On a roller line, an air cylinder pushes each case sideways against a fixed stop while it is filled. This part holds the cylinder. Heights are from the floor, and distances outward from the outer face of the line's side channel.

- The channel has four M8 threads, 80 mm apart along the line, at heights of 395 and 445 mm. Its top is at 527 mm.
- The cylinder's base faces away from the line, 88 mm outside the channel, on two M8 screws 32 mm apart at 700 mm height.
- A photocell with an M12 x 1 thread looks across the line at 762 mm, centred over the cylinder.
- The cylinder pushes with 290 N at most.
- Stay within 200 mm of the channel.
- 30 a year.

The cylinder sits above the channel and well outside it, so the bracket is a Z: a foot on the channel, a shelf outward at 500 mm, and an upright leg behind the cylinder. One strip of 6.35 mm mild steel, 130 mm wide, is laser-cut and folded twice. The photocell's thread is tapped in the upright, and the whole is powder coated.

The push bends the foot most at its upper screws. There 290 N acts on a 255 mm lever, and two 9 mm holes leave 112 mm of width, which gives 98 MPa. That is safe in mild steel, but the Z is springy and gives roughly 4 to 5 mm at full push. I accept this because the cylinder only presses a card case. A side rib would stiffen it, at the price of welding.

CAD program (CadQuery, mm):

```python
"""Clamp bracket. A Z on the side channel's outer face, y = 0, with the cylinder on its upper leg.

Outward from the line is -Y; z = 0 is 700 mm above the floor, at the height of the cylinder's screws.
"""

import cadquery as cq
from cadquery.selectors import NearestToPointSelector

PLATE_6 = 6.35
BEND = 1.25  # inside radius of every fold, in thicknesses
CLEAR = {3: 3.4, 4: 4.5, 5: 5.5, 6: 6.6, 8: 9.0, 10: 11.0, 12: 13.5, 16: 17.5, 20: 22.0}
CASE = (310, 290, 255)
FRAME_W = 446
BRACKET_W = 130
BRACKET_SCREWS = (80, 50)
STROKE = 50
CYLINDER_DEAD = 38
CYLINDER_PLATE = (6, 10)
CYLINDER_SCREW_PITCH = 32
CYLINDER_H = STROKE + CYLINDER_DEAD + sum(CYLINDER_PLATE)
PUSHER, CLAMP_Z = (200, 60, PLATE_6), 700
CLAMP_PAD = (70, 50, 8)
CLAMP_SQUEEZE = 2.5

HALF_W = FRAME_W / 2
CLAMP_SCREWS_Z = 420 - CLAMP_Z
CLAMP_BACK = CASE[1] / 2 + CLAMP_PAD[2] - CLAMP_SQUEEZE + PUSHER[2] + STROKE + CYLINDER_H - HALF_W
CLAMP_CELL_Z = 62

low, knee = CLAMP_SCREWS_Z - BRACKET_SCREWS[1] / 2 - 20, -200
radius = BEND * PLATE_6

# Z section, square at the folds
part = (
    cq.Workplane("YZ")
    .polyline([
        (0, low),
        (0, knee),
        (-CLAMP_BACK, knee),
        (-CLAMP_BACK, 90),
        (-CLAMP_BACK - PLATE_6, 90),
        (-CLAMP_BACK - PLATE_6, knee - PLATE_6),
        (-PLATE_6, knee - PLATE_6),
        (-PLATE_6, low),
    ])
    .close()
    .extrude(BRACKET_W / 2, both=True)
)

# inside and outside of the two folds
part = part.edges(
    NearestToPointSelector((0, -PLATE_6, knee - PLATE_6))
    + NearestToPointSelector((0, -CLAMP_BACK, knee))
).fillet(radius)
part = part.edges(
    NearestToPointSelector((0, 0, knee))
    + NearestToPointSelector((0, -CLAMP_BACK - PLATE_6, knee - PLATE_6))
).fillet(radius + PLATE_6)

# screws into the side channel
bracket_holes = (
    cq.Workplane("XZ", origin=(0, 0, CLAMP_SCREWS_Z))
    .rarray(*BRACKET_SCREWS, 2, 2)
    .circle(CLEAR[8] / 2)
    .extrude(PLATE_6)
)

# cylinder screws and the hole above them
cylinder_holes = (
    cq.Workplane("XZ", origin=(0, -CLAMP_BACK, 0))
    .rarray(CYLINDER_SCREW_PITCH, 1, 2, 1)
    .circle(CLEAR[8] / 2)
    .extrude(PLATE_6)
)
cell_hole = cq.Workplane("XZ", origin=(0, -CLAMP_BACK, CLAMP_CELL_Z)).circle(12 / 2).extrude(PLATE_6)

result = part.cut(bracket_holes).cut(cylinder_holes).cut(cell_hole)
```
